Design the right wall of a delivery robot's welded chassis; 300 a year, indoors. Datum: floor below mid-axle; x rearward, y right, z up, mm.

- Stands on a base plate, top z 124; outer face y 222.
- Cross walls meet it at x −99 and 256.
- Ahead of x −98, keep above z 188.5: a scanner looks out there.
- A mast seat's underside rests on it at z 348, x −300 to −215.
- Deck underside z 354. M4 screws: y 209, x −155, 0, 155, 286. M5: y 173, x −61, 61, 228. Cable ports Ø14: y 173, x −91, 254.
- A Ø140 wheel, at x 0 when level, swings up on its arm until its axle is at x 2.5, z 80.
- Light board outside, M3 at (x, z) −62, 162; 95, 153; 95, 171; 252, 162; plug at 235, 162.
- A button passes down at x above 276, y below 177.

Loads: 500 N from the deck over 445 mm, x −230 to 215; 47 N m from the mast, ahead of x −98.

The wall has to carry the deck's edge and also reach 200 mm forward over the scanner's gap. I make both from one 2 mm DC01 blank, laser-cut with a single bend: an upright web, and a rail 62 mm wide turned inward under the deck.

If the deck bears only on the rail's inner edge, 500 N at 60 mm gives 30 N m over 445 mm, about 100 MPa. That is the worst stress in the rail, but not in the piece: the web below has to carry the same moment.

Over the gap the web is still 165 mm deep. A window there leaves strips of 36 and 39 mm, 128 mm apart between centres. The mast's 47 N m puts 367 N in each, or 5 MPa, so against the mast the window costs nothing in strength. Two more windows behind the gap would save 0.5 kg, but they would weaken the web too far. The three would leave only 105 mm of web under the 445 mm of deck load, and if the cross walls gave no help, the rail's 30 N m would put 430 MPa in it; DC01 yields at 280 or less. So I cut no window behind the gap: at the front window's height 365 mm carry the moment, at 123 MPa. The foot is narrower. Only the web behind x −98 stands on the base plate, and the wheel arch takes 124 mm of that, which leaves 189 mm under the load. Alone, they would see 238 MPa, and DC01 may yield at as little as 140. But the deck is screwed to the rails on both sides and keeps the webs from leaning in, so at most half the moment reaches the foot: 15 N m, or 119 MPa. The deck's hold would not save two rear windows: at their upper edge 22 N m would still put 320 MPa in the 105 mm.

The top is cut down 6 mm at the front, so the mast seat finishes level with the rail. The wheel arch has a 76 mm radius about x 0, z 80; the raised tyre, 2.5 mm further back, clears it by 3.8 mm at the closest. Holes for self-clinching nuts and standoffs give threads in thin sheet. The standoff at x 252 is centred 6 mm from the edge of the Ø22 plug hole. An M3 standoff needs about that much, or the edge bulges and the grip is lost; a Ø25 hole would leave only 4.5 mm.

The part in CadQuery (millimetres):

```python
"""Right side frame."""

import cadquery as cq

WIDTH = 470
NOSE_X = -360
REAR_X = 338
DECK_Z = 357
SLOT_X = -100
SLOT_HIGH = 187
LIGHT_Z = 162
CUP_AT = (160, 296)
CUP_DEPTH = 22
DECK_T = 3
DECK_SIDE_Y = 209
DECK_SIDE_XS = (-155, 0, 155, 286)
FIXING_Y, FIXING_XS, PORT_XS, PORT_D = 173, (-228, -61, 61, 228), (-91, 254), 14  # M5 threads and cable ports for racks
SHEET_T, PLATE_T, THIN_T = 2, 6, 1.5
BASE_Z = 118
FRAME_X = 300
FRAME_Y = 222
RAIL_Y = 160
BASE_TOP = BASE_Z + PLATE_T
FRAME_TOP = DECK_Z - DECK_T
SEAT_Z = FRAME_TOP - PLATE_T
SEAT_XS = (-326, -215)
CLINCH = {3: (4.2, 6.3, 1.5), 4: (5.4, 7.9, 2), 5: (6.4, 8.7, 2)}  # hole, body, height
WHEEL_D = 140
AXLE_Z = WHEEL_D / 2
LIGHT_BOARD_X = 95
LIGHT_BOARD_HOLES = [(-157, 0), (0, -9), (0, 9), (157, 0)]
LIGHT_PLUG_X = 140
BUTTON_DEEP = 24
TAG_L = 4


def panel(x0, x1, y0, y1, r=0):
    sketch = cq.Sketch().push([((x0 + x1) / 2, (y0 + y1) / 2)]).rect(abs(x1 - x0), abs(y1 - y0)).reset()
    if r:
        sketch = sketch.vertices().fillet(r).reset()
    return sketch


def stop_button_notch():
    """The wired rear stop button passes here as the shell is lowered."""
    return panel(REAR_X - CUP_DEPTH - BUTTON_DEEP - TAG_L - 12, REAR_X, CUP_AT[0] - 17, CUP_AT[0] + 17, 5)


def make_right_side_frame():
    """Its front reaches over the scanner slot and carries the mast."""
    y, z = FRAME_Y - SHEET_T, FRAME_TOP - SHEET_T
    side = (
        cq.Workplane("YZ", origin=(-FRAME_X, 0, 0))
        .polyline([
            (FRAME_Y, BASE_TOP),
            (FRAME_Y, FRAME_TOP),
            (RAIL_Y, FRAME_TOP),
            (RAIL_Y, z),
            (y, z),
            (y, BASE_TOP),
        ])
        .close()
        .extrude(2 * FRAME_X)
    )
    # the inside radius of the bend is one thickness
    side = side.edges("|X and >Y and >Z").fillet(2 * SHEET_T)
    side = side.edges(cq.selectors.NearestToPointSelector((0, y, z))).fillet(SHEET_T)

    web_cuts = (
        cq.Workplane("XZ")
        .placeSketch(
            panel(NOSE_X, SLOT_X + SHEET_T, 0, SLOT_HIGH + THIN_T),
            panel(NOSE_X, SEAT_XS[1], SEAT_Z, DECK_Z),
            panel(-205, -125, 225, 315, 15),  # the only window: behind the slot the web carries the deck's moment
        )
        .extrude(-WIDTH)
    )
    web_holes = (
        cq.Workplane("XZ")
        .pushPoints([(0, AXLE_Z + 10)])
        .circle((WHEEL_D + 12) / 2)
        .extrude(-WIDTH)
        .pushPoints([(LIGHT_BOARD_X + dx, LIGHT_Z + dz) for dx, dz in LIGHT_BOARD_HOLES])
        .circle(CLINCH[3][0] / 2)
        .extrude(-WIDTH)
        .pushPoints([(LIGHT_BOARD_X + LIGHT_PLUG_X, LIGHT_Z)])
        .circle(22 / 2)  # its edge keeps 6 from the centre of the last standoff
        .extrude(-WIDTH)
    )

    top = cq.Workplane("XY", origin=(0, 0, FRAME_TOP))
    top_holes = (
        top.pushPoints([(x, DECK_SIDE_Y) for x in DECK_SIDE_XS])
        .circle(CLINCH[4][0] / 2)
        .extrude(-SHEET_T)
        .pushPoints([(x, FIXING_Y) for x in FIXING_XS[1:]])
        .circle(CLINCH[5][0] / 2)
        .extrude(-SHEET_T)
        .pushPoints([(x, FIXING_Y) for x in PORT_XS])
        .circle((PORT_D + 2) / 2)
        .extrude(-SHEET_T)
    )
    notch = cq.Workplane("XY", origin=(0, 0, FRAME_TOP)).placeSketch(stop_button_notch()).extrude(-SHEET_T)
    return side.cut(web_cuts).cut(web_holes).cut(top_holes).cut(notch)


result = make_right_side_frame()
```
